- Stiffens a folded sheet sill, 3 mm thick, of aluminium 5052-H32, that stops heavy soil mats at the foot of a planter's tray. Four per machine, 400 a year.
- Datum: u up the tray's slope, n out of its face.
- Sheet faces to back up: the lip's outside at u = -3, up to n = 20; the bed's underside at n = -3.3; the flange's inside at u = 42, down to n = -63. Inside bend radius 4.5 mm.
- Behind the flange stands a support 15 mm wide, with M6 threads at n = -36 and -54. The screws pass through this piece and the flange.
- A planting rotor of 128 mm radius turns close by, about u = -91, n = 137. Sill and knee shift 5 mm either way along u in use.
- Worst load on one piece: 280 N down the slope, at n = 10.
- Wet soil.

The lip would bend open if only the thin flange were held. This piece carries its load straight to the screws. Its shape is a flat profile, so it is laser cut from 15 mm aluminium 5052-H32 plate, as wide as the support. The same alloy as the sill avoids a corroding pair.

One edge follows the sheet: up behind the lip to n = 18.5, along under the bed and down the flange. A 5 mm bevel clears the bend. The back of the lip is only 6 mm thick at its tip, which leaves about 16 mm to the rotor, and 13 mm at the end of the travel.

The foot is 12 mm deep. Two 6.6 mm holes are drilled through it, edge to edge, for the M6 screws. At the upper hole the load gives 280 N x 46 mm = 13 N m. With 8.4 mm of width left, the modulus is 202 mm³ and the stress 64 MPa.

CAD program (CadQuery, mm):

```python
"""Apron knee."""

import cadquery as cq

CLEAR = {3: 3.4, 4: 4.5, 5: 5.5, 6: 6.6, 8: 9, 10: 11, 12: 13.5}
APRON = [(-1.5, 20), (-1.5, -1.8), (43.5, -1.8), (43.5, -63)]
APRON_T = 3
APRON_SCREWS = (-36, -54)
KNEE_DEEP = 12
CARRIER_T = 15

(lip, top), (_, bed), (flange, _), (_, heel) = ((u - APRON_T / 2, n - APRON_T / 2) for u, n in APRON)
shape = [(flange, heel), (flange, bed - 5), (flange - 5, bed), (lip, bed), (lip, top), (lip - 6, top), (lip - 9, bed - 9),
         (flange - KNEE_DEEP, -26), (flange - KNEE_DEEP, heel)]
part = cq.Workplane("XY").polyline(shape).close().extrude(CARRIER_T).edges("|Z").fillet(2)

screws = (
    cq.Workplane("YZ", origin=(flange, 0, CARRIER_T / 2))
    .pushPoints([(n, 0) for n in APRON_SCREWS])
    .circle(CLEAR[6] / 2)
    .extrude(-KNEE_DEEP)
)

result = part.cut(screws)
```
